- Moving upright of a two-stage lift mast. It runs in a fixed channel and guides a fork carriage.
- Datums: its foot, and the channel's centre line. The channel is 50 mm wide inside and 28 mm deep; its front is 32 mm ahead of the line.
- A fixed roller, 33.8 mm in diameter and 26 mm wide, runs on it from 1,861 mm up (lowered) to 351 mm (raised).
- It carries a 48.8 mm roller on an M8 screw, 27 mm up, which runs in the channel.
- Carriage rollers: 48.8 mm in diameter, 19 mm treads, 26 mm hubs, 4 mm ahead of the line. They mustn't escape sideways.
- Crosspieces: pairs of M8 screws 30 mm apart, centred 79 mm up on the line and 1,885 mm up, 6 mm behind it.
- A stop block: M8, 287 mm up.
- Loads pushed home slide on its front.
- Bending: 325 Nm, fore and aft.
- 1,000 a year, plus mirror images.

Two tracks along the whole length call for an extrusion: aluminium 6061-T6, sawn to 1,910 mm, drilled in a jig and anodised. The mirror image comes from the same die.

The section is two channels back to back on an 8 mm web. The outer one is 35 mm wide for the fixed roller, and its 5 mm flanges reach into the fixed channel with 2.5 mm to spare each side. The inner one is 50 mm wide. Its 4 mm lips leave a 42 mm mouth, which passes the hubs but holds the treads.

The front face is 39 mm ahead of the line, so a load touches this rail before the fixed one. Bending stress is about 325,000 / 22,000 = 15 MPa.

The foot roller is wider than the outer channel, so the outer flanges are cut away for the lowest 57 mm. Crosspiece screws are countersunk from outside, clear of the fixed roller; the stop's screw is countersunk from inside, clear of the carriage.

CAD program (CadQuery, mm):

```python
"""Near inner rail. z = 0 is the floor, 105 below the rail's foot; x = 0 is the channel's centre line, and +x is forward."""

import cadquery as cq

SIDES = (-1, 1)
BEAM_H = 50
CLOSE, SUNK_HEAD = 8.4, 2.24 * 8  # hole that locates an M8 screw; head of ISO 10642
RAIL_FOOT, RAIL_TOP = 105, 2015
RAIL_X = 32
RAIL_ROUND = 0.8
TRACK = 50
INNER_X, INNER_WEB, TOP_TRACK, RECESS, NOTCH = 22.5, 8, 35, 28, 57  # the inner rail's outer flanges reach into the channel
INNER_FRONT = 39  # a load that is pushed home slides on this face, and nothing on the mast stands proud of it
INNER_BACK, TRACK_X, LIP = -28, 4, 4  # the carriage's track, whose lips keep its rollers in
TOP_BOLTS = (1927, 1966, 2005)  # screws at the top of the fixed channel: the lowest holds the stop that this rail's block meets, the middle one the fixed top roller
FOOT_ROLLER_Z = 132
MAST_TRAVEL = 1510
STOP_L = 25
STOP_Z = TOP_BOLTS[0] - STOP_L - MAST_TRAVEL
CROSS_X = (0, -6)
CROSS_PITCH = 30
CROSS_Z = (184, RAIL_TOP - BEAM_H / 2)
CROSS_SCREWS = [(x, z + s * CROSS_PITCH / 2) for x, z in zip(CROSS_X, CROSS_Z) for s in SIDES]


def inner_profile():
    """Two channels back to back: the outer one for the top roller, the lipped one for the carriage; y runs outward, and is 0 on the web's outer face."""
    tip = -INNER_WEB - RECESS
    flange = [(INNER_X, 0), (INNER_X, RECESS), (TOP_TRACK / 2, RECESS), (TOP_TRACK / 2, 0)]
    lip = [(TRACK / 2, -INNER_WEB), (TRACK / 2, tip + LIP), (TRACK / 2 - LIP, tip + LIP), (TRACK / 2 - LIP, tip)]
    return [(INNER_FRONT, tip), (INNER_FRONT, 0), *flange, *[(-x, y) for x, y in reversed(flange)], (INNER_BACK, 0), (INNER_BACK, tip),
            *[(TRACK_X - x, y) for x, y in reversed(lip)], *[(TRACK_X + x, y) for x, y in lip]]


# outward is -y on the near rail
rail = (
    cq.Workplane("XY", origin=(0, 0, RAIL_FOOT))
    .polyline([(x, -y) for x, y in inner_profile()])
    .close()
    .extrude(RAIL_TOP - RAIL_FOOT)
    .edges("|Z")
    .fillet(RAIL_ROUND)
)

# the foot roller reaches the channel here
notch = cq.Workplane("XY", origin=(0, -RECESS / 2, RAIL_FOOT)).box(2 * RAIL_X, RECESS, NOTCH, centered=(True, True, False))
rail = rail.cut(notch)

# foot roller and cross beam screws, from the web's outer face
rail = rail.copyWorkplane(cq.Workplane("XZ")).pushPoints([(0, FOOT_ROLLER_Z)]).hole(CLOSE)
rail = rail.copyWorkplane(cq.Workplane("XZ")).pushPoints(CROSS_SCREWS).cskHole(CLOSE, SUNK_HEAD, 90)

# stop screw, from the carriage's side of the web
rail = (
    rail.copyWorkplane(cq.Workplane("ZX", origin=(0, INNER_WEB, 0)))
    .pushPoints([(STOP_Z, 0)])
    .cskHole(CLOSE, SUNK_HEAD, 90)
)

result = rail
```
